The engine cover of our robot needs an upright wall round its front half, 160 mm high, between the open lower edge and the lid. Datum: middle of the front, at the lower edge.

The lid's edge fixes the plan. The front runs 475 mm to each side. The wall then slants to 625 mm out at 155 back, runs straight to 648 back, and draws in to 550 out at 785 back, where the rear wall joins.

It also has to suit:
- a lamp behind the front, lens 324 × 28 mm, its middle 29 mm up
- a latch keeper on each side, two M5 screws 26 mm apart, 193 mm back and 75 up
- at least 0.04 m² of opening for cooling air, kept high, away from splashes

Rain, and cleaning with a hose; 50 a year.

Seven faces in a row can come from one strip. Its developed length is about 2.7 m, so it fits a 3 m sheet and needs no welded corners. I use 2 mm DC01, laser-cut flat and given six upright bends on a brake, then welded to lid and rear wall and powder-coated.

All openings are cut in the flat:
- Each side has two slanted windows, 148 mm long and 54 high; the front has two with one sloping end, 56 high. Together they give about 0.048 m². Their lower edges stand at least 92 mm up, above most splashes.
- The lamp shines through a slot of 330 × 38 mm, which leaves 3 mm at each end of the lens and 5 above and below.
- Two 5.5 mm holes on each side take the keeper's screws.

The window corners are rounded by 2 mm.

The part in FreeCAD (millimetres):

```python
"""Front band, drawn about a point on the ground midway between the robot's wheels.

The middle of the front, at the lower edge, lies at (-820, 0, 1095); +x points back and z up.
"""

import FreeCAD as App
import Part
from FreeCAD import Vector
from math import sin, tan

SIDES = (-1, 1)
X, Y, Z = Vector(1, 0, 0), Vector(0, 1, 0), Vector(0, 0, 1)
CLEAR = {3: 3.4, 4: 4.5, 5: 5.5, 6: 6.6, 8: 9, 10: 11, 12: 13.5}
SKIN_T = 3
COVER_T = 2
COVER_Z = 1095
EAVE_Z = 1255
COVER_X, COVER_NOSE_Y, HOOD_X, HOOD_Y, WAIST_X, WAIST_Y = -820, 475, (-665, -172), 625, -35, 550
LATCH_X = -627
KEEPER_Z = 1156


def both(half):
    """An outline from its right half."""
    return half + [(x, -y) for x, y in half[::-1]]


def shape(points, radii):
    """A flat face from its corners, each rounded to its own radius."""
    corners = []
    for k, (p, r) in enumerate(zip(points, radii)):
        if r:
            u = (points[k - 1] - p).normalize()
            v = (points[(k + 1) % len(points)] - p).normalize()
            half = u.getAngle(v) / 2
            middle = p + (u + v).normalize() * (r / sin(half) - r)
            corners.append((p + u * (r / tan(half)), middle, p + v * (r / tan(half))))
        else:
            corners.append((p, p, p))
    edges = []
    for k, (start, middle, end) in enumerate(corners):
        if radii[k]:
            edges.append(Part.Arc(start, middle, end).toShape())
        edges.append(Part.LineSegment(end, corners[(k + 1) % len(corners)][0]).toShape())
    return Part.Face(Part.Wire(edges))


def folded(t, plan, z0, z1, radius=1):
    """An upright sheet metal band from its outer plan; the inside radius is given in thicknesses."""
    outer = [Vector(x, y, z0) for x, y in plan]
    inward = [Z.cross((b - a).normalize()) for a, b in zip(outer, outer[1:])]
    inner = [p + (m + n) * (t / (1 + m.dot(n)))
             for p, m, n in zip(outer, inward[:1] + inward, inward + inward[-1:])]
    bends = len(plan) - 2
    radii = [0] + [(radius + 1) * t] * bends + [0, 0] + [radius * t] * bends + [0]
    return shape(outer + inner[::-1], radii).extrude(Z * (z1 - z0))


def side_window(points, r, x, z):
    """A cutter through both sides, from an outline (x, z) about a middle."""
    face = shape([Vector(x + a, -HOOD_Y - 1, z + b) for a, b in points], [r] * len(points))
    return face.extrude(Y * (2 * (HOOD_Y + 1)))


def front_window(points, r, depth=6):
    """A cutter through the front, from an outline (y, z)."""
    face = shape([Vector(COVER_X - depth, y, z) for y, z in points], [r] * len(points))
    return face.extrude(X * (2 * depth))


COVER_PLAN = both([(WAIST_X, WAIST_Y), (HOOD_X[1], HOOD_Y), (HOOD_X[0], HOOD_Y), (COVER_X, COVER_NOSE_Y)])

slanted = [(-82, -27), (66, -27), (82, 27), (-66, 27)]
part = folded(COVER_T, COVER_PLAN, COVER_Z, EAVE_Z)
cuts = [side_window(slanted, 2, x, 1216) for x in (-541, -329)]
for s in SIDES:
    cuts.append(front_window([(s * 200, 1187), (s * 370, 1187), (s * 370, 1243), (s * 260, 1243)], 2))
middle_z = COVER_Z + SKIN_T + 26
cuts.append(front_window([(-165, middle_z - 19), (165, middle_z - 19), (165, middle_z + 19), (-165, middle_z + 19)], 4))
for x in (LATCH_X - 13, LATCH_X + 13):
    cuts.append(Part.makeCylinder(CLEAR[5] / 2, 2 * (HOOD_Y + 1), Vector(x, -HOOD_Y - 1, KEEPER_Z + 14), Y))

result = part.cut(cuts)
Part.show(result)
```
